Between the fixed body and the moving table of an air slide run two rows of crossed rollers. This rail is their fixed track. x from the middle, y from the rail's front end, z from its face toward the table; the body's seat is at z 7.

- Rollers: 3 mm diameter, 2.8 long, leaning 45 degrees alternately, on lines x ±9, z 3. Their cages range from y 6 to 47.
- Opposite rails' faces stand at x ±9.6.
- Worst roller load: 410 N, in a stop.
- Body: M4 screws enter from it at y 11.5 and 36.5. Two 3 x 8 mm dowels, half in each part, at y 28.5 and 43.5.
- A machine bolt with a 7 mm head must pass through at x 0, y 20.5.
- Each end takes a plate that keeps the cages in, on two M3 x 5 screws 9 mm apart.
- No play or roughness in the travel.
- 5,000 a year.

410 N on a roller's short line of contact calls for hard steel: on 1.3 mm it makes about 2,800 MPa. I mill the rail in O1 tool steel, harden it, and grind the raceways within 0.003 mm.

Each side has a 90 degree groove, so alternate rollers bear on opposite flanks and the rail carries load up, down and sideways. At 16.8 mm wide its faces stand 0.6 mm inside the roller lines, which leaves a 1.2 mm gap to the other rails. A 0.6 mm slot at each root gives the grinding wheel room to run out.

The length of 48 mm covers the cages' range with 1 mm left at the rear. An 8 mm hole passes the bolt head and leaves 2.9 mm of steel to each groove's root. The M4 threads run through. The dowel holes are reamed 4.2 mm deep and blind, so the dowels are shut in once the rail is screwed down.

The part in CadQuery (millimetres):

```python
"""Centre rail 12. Its origin is the middle of the face toward the table."""

import math
import cadquery as cq

seat_z = 13.5  # floor of the shallow channel that carries the centre rail
mount_y = (15, 55)
# Guide
roller_d = 3
race_x = 9  # where the rollers run
race_z = 9.5
rail_gap = 1.2
rail_l = 48
rail_edge = 0.3
race_relief = 0.6  # slot at the root of each groove
centre_rail_y = -5.5  # its nose
centre_rail_h = 7
centre_screw_d = 4
centre_screw_y = (6, 31)
bolt_room = 8  # hole in the centre rail for the front mounting bolt's head
dowel = (3, 8)
dowel_y = (23, 38)
stopper_t = 0.8
stopper_screw = (3, 5)
stopper_pitch = 9  # of the two screws in each end of the centre rail

THREADS = {3: (0.5, 2.5)}  # ISO metric: pitch, tap drill
DRILL_POINT = 140
MOUTH = 0.2  # chamfer of holes and turned edges
LEAD_IN = 0.3  # chamfer where a part is pushed in
REAM_STOCK, REAM_RUN_OUT = 0.2, 0.5
SIDES = (-1, 1)  # switch side, port side

race_depth = roller_d / math.sqrt(2)  # from the rollers' path to the root of a groove
centre_rail_w = 2 * race_x - rail_gap
centre_rail_z = seat_z - centre_rail_h
centre_mid = centre_rail_y + rail_l / 2
dowel_depth = dowel[1] / 2 + MOUTH
stopper_depth = stopper_screw[1] - stopper_t + 1.5 * THREADS[stopper_screw[0]][0]


def point_length(d):
    return d / 2 / math.tan(math.radians(DRILL_POINT / 2))


def core_depth(m, depth):
    """How deep a blind thread's core is drilled."""
    return round(depth + 1.5 * THREADS[m][0] + 0.05, 2)


def stepped_hole(*steps, mouth=MOUTH):
    """A hole with a chamfered mouth, by its steps (diameter, depth); it ends in the drill's point."""
    outline, top = [(0, 0), (steps[0][0] / 2 + mouth, 0)], mouth
    for d, depth in steps:
        outline += [(d / 2, -top), (d / 2, -depth)]
        top = depth
    outline.append((0, -top - point_length(steps[-1][0])))
    return cq.Workplane("XZ").polyline(outline).close().revolve(360, (0, 0, 0), (0, 1, 0)).val()


def tapped_hole(m, depth):
    return stepped_hole((m, depth), (THREADS[m][1], core_depth(m, depth)))


def reamed_hole(d, depth):
    return stepped_hole((d, depth), (d - REAM_STOCK, depth + REAM_RUN_OUT), mouth=LEAD_IN)


top = centre_rail_h

# A 90 degree raceway for the rollers
mid = race_z - centre_rail_z
root = race_x - race_depth
relief = race_relief / 2
raceway = (
    cq.Workplane("XZ")
    .polyline([
        (race_x, mid - race_depth),
        (race_x, mid + race_depth),
        (root + relief, mid + relief),
        (root, mid + relief),
        (root, mid - relief),
        (root + relief, mid - relief),
    ])
    .close()
    .extrude(rail_l / 2 + 1, both=True)
)

rail = (
    cq.Workplane("XY")
    .box(centre_rail_w, rail_l, top, centered=(True, True, False))
    .edges("|Y")
    .chamfer(rail_edge)
    .cut(raceway)
    .cut(raceway.mirror("YZ"))
)

rail = (
    rail.faces(">Z")
    .workplane(origin=(0, 0, top))
    .pushPoints([(0, y - centre_mid) for y in centre_screw_y])
    .cskHole(centre_screw_d, centre_screw_d + 2 * MOUTH, 90)
)

dowel_hole = reamed_hole(dowel[0], dowel_depth)
rail = (
    rail.faces(">Z")
    .workplane(origin=(0, 0, top))
    .pushPoints([(0, y - centre_mid) for y in dowel_y])
    .cutEach(lambda loc: dowel_hole.moved(loc), True)
)

rail = (
    rail.faces("<Z")
    .workplane(origin=(0, mount_y[0] - centre_mid, 0))
    .cskHole(bolt_room, bolt_room + 2 * MOUTH, 90)
)

stopper_hole = tapped_hole(stopper_screw[0], stopper_depth)
for end in ("<Y", ">Y"):
    rail = (
        rail.faces(end)
        .workplane(origin=(0, 0, top / 2))
        .pushPoints([(side * stopper_pitch / 2, 0) for side in SIDES])
        .cutEach(lambda loc: stopper_hole.moved(loc), True)
    )

result = rail
```
